The left side panel of a patrol robot covers its frame and wheels and must survive knocks. Heights are from the floor; y runs rearward from the robot's middle. Its back rests on three steel tabs with M5 nuts at y = -488, -8 and 488, all 245 up, 296 mm out from the middle. Tyres of 185 mm radius turn about y = -260 and 240, 185 up, and rise up to 21 mm; their radius is 182 mm in the plane of the panel's back and at most 173 mm from 19 mm further out. The top may reach 410, just under the deck's folded edge. A scanner housing is screwed on near the front, at y = -512 and -470, 292 up, and its 15.5 mm plug passes at y = -452, 318 up. Temperature varies by 30 K either way. We need 60 a year.

At 60 a year I rout it from 25 mm ABS plate, which takes knocks without denting, and paint it. Pockets in the back leave a 6 mm face and save weight.

The arches are 385 high at the outside. A tyre at full bump reaches 185 + 21 + 182 = 388 at the panel's back, so there I relieve the arch to 394 over 160 mm of length. The outer 6 mm can stay at 385, because the tyre's shoulder only reaches 379.

ABS grows about 0.08 mm per metre and kelvin: 30 K moves the end screws 1.2 mm from the middle. The middle hole is therefore round, 8.4 mm, and the end holes are slots 11.4 mm long, for screws in 8 mm steel sleeves. Recesses of 15 mm take the heads and a plug. Two 4.5 mm holes, recessed from behind, and an 18 mm port serve the scanner. The end edges are bevelled by 5 mm.

The model, in CadQuery:

```python
"""Left fender."""

import cadquery as cq

LEFT = (1, 0, 0)
FRONT_Y = -260
REAR_Y = 240
PLUG_PORT_D = 18
DECK_Y = 496
FENDER_IN, FENDER_OUT, FENDER_Y, FENDER_LOW, FENDER_TOP, FENDER_KNEE, FENDER_BEVEL = 296, 321, 524, 218, 410, 384, 5
ARCH_LOW, ARCH_HIGH, ARCH_Z, ARCH_R = 214, 124, 385, 70
ARCH_RELIEF_HALF, ARCH_RELIEF_RISE = 80, 9  # room for the tyre's crown at full bump, behind the top of each arch
FENDER_SCREWS_Y, FENDER_SCREW_Z, CAP_D, CAP_SEAT = (-488, -8, 488), 245, 15, 6
LIMITER_D = 8
PANEL_HOLE = LIMITER_D + 0.4
PANEL_SLOT = (PANEL_HOLE + 3, PANEL_HOLE)  # 30 K move the ends of an ABS panel 1.2 mm from its middle
SCANNER_SCREWS = [(-512, 292), (-470, 292)]
SCANNER_PORT = (-452, 318)


def flipped(points):
    return [(-y, z) for y, z in points[::-1]]


def side(x):
    """A workplane across the panel, drawn in (y, z)."""
    return cq.Workplane("YZ", origin=(x, 0, 0))


def pocket(points, radius):
    depth = FENDER_OUT - 6 - FENDER_IN
    return side(FENDER_IN).polyline(points).close().extrude(depth).edges("|X").fillet(radius)


def holes(start, end, d, points):
    return side(start).pushPoints(points).circle(d / 2).extrude(end - start)


def capped_holes(inside, outside, points):
    """Round holes in the middle place a panel, and slots let its ends move."""
    middle = [p for p in points if abs(p[0]) < 100]
    ends = [p for p in points if p not in middle]
    return (
        holes(inside, outside, PANEL_HOLE, middle)
        .union(side(inside).pushPoints(ends).slot2D(*PANEL_SLOT).extrude(outside - inside))
        .union(holes(inside + CAP_SEAT, outside, CAP_D, points))
    )


def fender_bevels():
    """The bevelled outer edges at a fender's ends, in (y, z); the panel lies to the left of each."""
    end = [(FENDER_Y, FENDER_LOW), (FENDER_Y, FENDER_KNEE), (DECK_Y, FENDER_TOP)]
    return [edge for line in (end, flipped(end)) for edge in zip(line, line[1:])]


def fender():
    def arch(y):
        return [(y - ARCH_LOW, FENDER_LOW), (y - ARCH_HIGH, ARCH_Z), (y + ARCH_HIGH, ARCH_Z), (y + ARCH_LOW, FENDER_LOW)]

    end = [(FENDER_Y, FENDER_LOW), (FENDER_Y, FENDER_KNEE), (DECK_Y, FENDER_TOP)]
    part = (
        side(FENDER_IN)
        .polyline(arch(FRONT_Y) + arch(REAR_Y) + end + flipped(end))
        .close()
        .extrude(FENDER_OUT - FENDER_IN)
    )
    part = part.edges("|X").edges("<Z").fillet(8)
    part = part.edges("|X").filter(lambda e: abs(e.Center().z - ARCH_Z) < 0.1).fillet(ARCH_R)

    part = part.cut(pocket([(-10, 250), (92, 398), (-112, 398)], 12))
    part = part.cut(pocket([(440, 264), (514, 264), (514, 380), (492, 400), (366, 400)], 10))
    part = part.cut(pocket([(-424, 334), (-514, 334), (-514, 380), (-492, 400), (-386, 400)], 10))
    for y in (FRONT_Y, REAR_Y):
        y0, y1 = y - ARCH_RELIEF_HALF, y + ARCH_RELIEF_HALF
        z0, z1 = ARCH_Z - 20, ARCH_Z + ARCH_RELIEF_RISE
        part = part.cut(pocket([(y0, z0), (y1, z0), (y1, z1), (y0, z1)], 8.5))

    for a, b in fender_bevels():
        start, run = cq.Vector(FENDER_OUT, *a), cq.Vector(0, *b) - cq.Vector(0, *a)
        wedge = (
            cq.Workplane(cq.Plane(start + run * 0.5, LEFT, run))
            .polyline([(-FENDER_BEVEL - 1, 1), (1, -FENDER_BEVEL - 1), (1, 1)])
            .close()
            .extrude(run.Length / 2 + 2 * FENDER_BEVEL, both=True)
        )
        part = part.cut(wedge)

    return part.cut(capped_holes(FENDER_IN, FENDER_OUT, [(y, FENDER_SCREW_Z) for y in FENDER_SCREWS_Y]))


result = (
    fender()
    .cut(holes(FENDER_IN, FENDER_OUT, 4.5, SCANNER_SCREWS))
    .cut(holes(FENDER_IN, FENDER_IN + 6, 10, SCANNER_SCREWS))
    .cut(holes(FENDER_IN, FENDER_OUT, PLUG_PORT_D, [SCANNER_PORT]))
)
```
